We need the rod that carries a piston's force up through a hollow shaft to a gripper's levers. Datum is the top of the piston stack, where the rod's shoulder seats. Below it lie a 4.33 thick cap with a 5.2 hole, then an M5 thread 10.5 deep in the piston. At the top a yoke seats on the rod's end, 95.4 above datum. It has a slot 5.1 wide and 1.5 deep underneath, through which it must turn the rod along with the levers. An M3 stud reaches 6.5 into the rod and clamps the yoke at 1 N m.

Between them the rod runs in a 7 mm PTFE-lined bush and a 7 × 1.5 O-ring. It slides 11.4 and turns through 210° at up to 840°/s. Force: 251 N up, 221 N down. The air may be damp. Quantity: 800 a year.

A seal and a lined bush both run on this surface in damp air, so the rod is 303 stainless, centreless ground to 6.96 mm from its shoulder up. Both ends are turned first and stay within that diameter, so the rod can pass through the grinder.

The lower end is an M5 stud 14 mm long. After the cap, 9.7 mm is left for the piston's thread, and the top 3 mm of the stud stays plain inside the cap. The downward pull gives 221/14.2 = 16 MPa in the thread. The shoulder takes the upward push.

The upper end has two flats 5 mm apart and 1.7 mm long, which fit the yoke's slot with 0.1 mm of play. They are slightly longer than the slot is deep, so the yoke seats on the end face. The M3 thread is 7.5 mm deep for a stud that needs 6.5, and leaves 1 mm of wall at the flats. At the lower shoulder a taper, 0.2 mm deep and 0.7 mm long, eases the rod into bush and seal.

The model, in CadQuery:

```python
"""Rod."""

from math import radians, tan
import cadquery as cq

DRILL_POINT = 140


class Bore:
    """A drilled hole: tapped if it has a pitch."""

    def __init__(self, d, depth, pitch=0):
        self.d = d
        self.depth = depth
        self.pitch = pitch

    @property
    def drill_d(self):
        return round(20 * (self.d - self.pitch)) / 20

    @property
    def drill_depth(self):
        return self.depth + 1.55 * self.pitch


EDGE = 0.3
FIT = 0.04  # play of pilots and slides
Z_PIVOT = 130.3
JAW_STROKE = 7
ROD_ARM, JAW_ARM = 13, 8  # at 6 bar, less 18 N of seal drag and 28% in pins and guides: 99 N a jaw opening, 86 N closing
ROD_STROKE = JAW_STROKE * ROD_ARM / JAW_ARM
ROD_BALL_D = 4
BALL_PLAY = 0.1  # the levers' round ends are hardened and not ground
SPOOL_GAP = ROD_BALL_D + BALL_PLAY
ROD_TAP = Bore(3, 7.5, 0.5)
YOKE_FLOOR = 2.5
ROD_FLATS = 5
ROD_FLATS_H = 1.7
Z_SPOOL = Z_PIVOT - ROD_STROKE / 2 - SPOOL_GAP / 2
ROD_D = 7
Z_COLLAR = 36.5
END_GAP = 0.5  # the piston turns with the levers, so it touches neither end of its cylinder
PISTON_TAP = Bore(5, 10.5, 0.8)
Z_ROD = Z_COLLAR - END_GAP - ROD_STROKE
ROD_L = Z_SPOOL - YOKE_FLOOR - Z_ROD
ROD_R = (ROD_D - FIT) / 2
ROD_STUD_L = 14
ROD_PROFILE = [(PISTON_TAP.d / 2 - 0.6, -ROD_STUD_L), (PISTON_TAP.d / 2, 0.6 - ROD_STUD_L), (PISTON_TAP.d / 2, 0), (ROD_R - 0.2, 0),
               (ROD_R, 0.7), (ROD_R, ROD_L - EDGE), (ROD_R - EDGE, ROD_L)]


def turned(*profile):
    """A solid of revolution about z from corners (radius, height)."""
    return cq.Workplane("XZ").polyline(profile).close().revolve(360, (0, 0), (0, 1))


def solid_turned(profile):
    """The same, filled to the axis."""
    return turned((0, profile[0][1]), *profile, (0, profile[-1][1]))


def drill(bore, z):
    """The tool for a hole down from height z. Threads are plain, at the major diameter."""
    r, core = bore.d / 2, bore.drill_d / 2
    point = core / tan(radians(DRILL_POINT / 2))
    return turned((0, z), (r, z), (r, z - bore.depth), (core, z - bore.depth),
                  (core, z - bore.drill_depth), (0, z - bore.drill_depth - point))


rod = (
    solid_turned(ROD_PROFILE)
    .faces(">Z").workplane(origin=(0, 0, ROD_L))
    .pushPoints([(0, (ROD_FLATS + ROD_D) / 2), (0, -(ROD_FLATS + ROD_D) / 2)])
    .rect(2 * ROD_D, ROD_D)
    .cutBlind(-ROD_FLATS_H)
    .cut(drill(ROD_TAP, ROD_L))
)

result = rod
```
